The top of a vehicle's scanner arch gets a sheet cover front and back, 40 sheets a year. The covers hide the tubes and shield the scanner's body from knocks.

Use the scanner's vertical axis as datum, with heights from the floor. The scanner's body is 175 mm across and 170 mm high. It stands on springs, 10 mm above a seat plate that has its top at 1,865 mm and reaches 108 mm from the axis at front and back. Its laser needs a clear view above 2,030 mm. The tubes' front faces lie 35 mm from the axis. A level beam, in two halves that end 106 mm from the axis, has its underside at 1,865 mm. From there a tube 44.5 mm wide slopes down and outward on each side, 31 degrees from upright, with its centre line 534.5 mm out at 1,625 mm. Cover the tubes from 1,635 mm up, and leave the space between them open.

A roof strip will be bent over the upper edge to join both sheets. There are no working loads, but people bump into it.

The tubes' faces are only 35 mm from the axis, while the scanner's radius is 87.5 mm. A flat sheet can't pass it, so the middle must swell out.

I roll the sheet to an inside radius of 105 mm round the scanner, which leaves about 17 mm of air. Hollow bends of radius 30 bring it back to flat wings that lie on the tubes and are welded there. All the bends are upright, so one blank is laser-cut flat and then only bent. The rolls can't follow the hollow bends, which begin 7 mm from the big curve, so a press brake makes these in short steps with its standard tools. That needs no special tool at 40 a year. DC01 of 1.9 mm takes these radii easily, and the curve stiffens the part that people bump into.

The sheet runs from 1,635 to 2,025 mm. The scanner's body reaches 2,045 mm, so an upper edge at 1,953 mm would leave its upper 92 mm bare to knocks. The edge at 2,025 mm leaves only 20 mm of the body bare, and a roof strip of the same sheet on it ends at 2,027 mm, 3 mm below the laser's view. The lower cut-out follows the inner edges of the sloping tubes and the beam's underside, so no loose edge hangs between them. The upper corners have a radius of 85 mm, which lets the roof strip follow in one smooth bend.

The model, in build123d:

```python
"""Crown face. The scanner's axis is the z axis."""

import itertools
import math
from build123d import *

X, Y, Z = Vector(1, 0, 0), Vector(0, 1, 0), Vector(0, 0, 1)
SIDES = (1, -1)


def both(*values):
    return [side * v for v in values for side in SIDES]


def tan(angle):
    return math.tan(math.radians(angle))


T2 = 1.9
T2H = 2.28
T3 = 3.04
T3H = 3.42
T5 = 4.76
T6 = 6.35
BEND_RADIUS = {T2: 2.5, T2H: 2.5, T3: 3.5, T3H: 4, T5: 6, T6: 8}
HALF = 635  # half the width, over panels and posts
POST_W = 44.45
POST_D = 69.85
POST_X = HALF - POST_W / 2
KNEE_Z = 1352
SHOULDER_Z = 1625
BEAM_FOOT = 1865
LEAN, SHOULDER_LEAN = 16, 31
ARCH_Y = POST_D / 2
SHOULDER_X = POST_X - (SHOULDER_Z - KNEE_Z) * tan(LEAN)
CROWN_FOOT, CROWN_TOP, CROWN_LEAN, CROWN_R = 1635, 2027, 14, 85  # the top is the roof strip's, 3 below the laser's view
CROWN_X = SHOULDER_X + POST_W / 2 * math.cos(math.radians((LEAN + SHOULDER_LEAN) / 2)) + 0.2
DRUM_R, DRUM_FLANK, DRUM_BLEND = 107, 58, 30


def bent(points, t, radii=None):
    """The section of a folded sheet: one face runs through points, and the metal lies on their left."""
    face = [Vector(*p) for p in points]
    ways = [(b - a).normalized() for a, b in itertools.pairwise(face)]
    lefts = [Vector(-w.Y, w.X) for w in ways]
    back = [p + (a + b) * (t / (1 + a.dot(b))) for p, a, b in zip(face, lefts[:1] + lefts, lefts + lefts[-1:])]
    inside = [a.cross(b).Z > 0 for a, b in itertools.pairwise(ways)]
    radii = radii or [BEND_RADIUS[t]] * len(inside)
    with BuildSketch() as section:
        with BuildLine():
            FilletPolyline(*face, radius=[r + t * k for r, k in zip(radii, inside)])
            FilletPolyline(*back, radius=[r + t * (not k) for r, k in zip(radii, inside)])
            Line(face[0], back[0])
            Line(face[-1], back[-1])
        make_face()
    return section.sketch


def sweep_along(section, axis, span, mode=Mode.ADD):
    """Extrudes a section over span: along X it is drawn in (y, z), along Y in (x, z), along Z in (x, y)."""
    plane = Plane.YZ if axis == X else Plane.XZ if axis == Y else Plane.XY
    extrude(Pos(axis * min(span)) * (plane * section), amount=max(span) - min(span), dir=axis, mode=mode)


def fold(points, t, axis, span, radii=None):
    sweep_along(bent(points, t, radii), axis, span)


def symmetric(half):
    return [*half, *[(-u, v) for u, v in reversed(half)]]


def crown_line(out):
    """The crown's front in plan, out before the tubes, and the radii of its three bends."""
    apex = (DRUM_R - T2 + out) / math.cos(math.radians(DRUM_FLANK))
    face = -ARCH_Y - out
    foot = (apex + face) / tan(DRUM_FLANK)
    return [(HALF, face), (foot, face), (0, -apex), (-foot, face), (-HALF, face)], [DRUM_BLEND, DRUM_R - T2, DRUM_BLEND]


def crown_arch():
    """The underside of the crown's top."""
    top = CROWN_TOP - T2
    return symmetric([(-CROWN_X, CROWN_FOOT), ((top - CROWN_FOOT) * tan(CROWN_LEAN) - CROWN_X, top)])


slant = POST_W / 2 / math.cos(math.radians(SHOULDER_LEAN))
inside = lambda z: SHOULDER_X - slant - (z - SHOULDER_Z) * tan(SHOULDER_LEAN)
with BuildPart() as face:
    line, radii = crown_line(0)
    fold(line, T2, Z, (CROWN_FOOT, CROWN_TOP), radii)
    with BuildSketch() as front:
        Polygon(*reversed(crown_arch()), *symmetric([(-inside(CROWN_FOOT), CROWN_FOOT), (-inside(BEAM_FOOT), BEAM_FOOT)]), align=None)
        fillet(front.vertices().group_by(Axis.Y)[-1], CROWN_R)
    sweep_along(front.sketch, Y, both(2 * DRUM_R), Mode.INTERSECT)

result = face.part
```
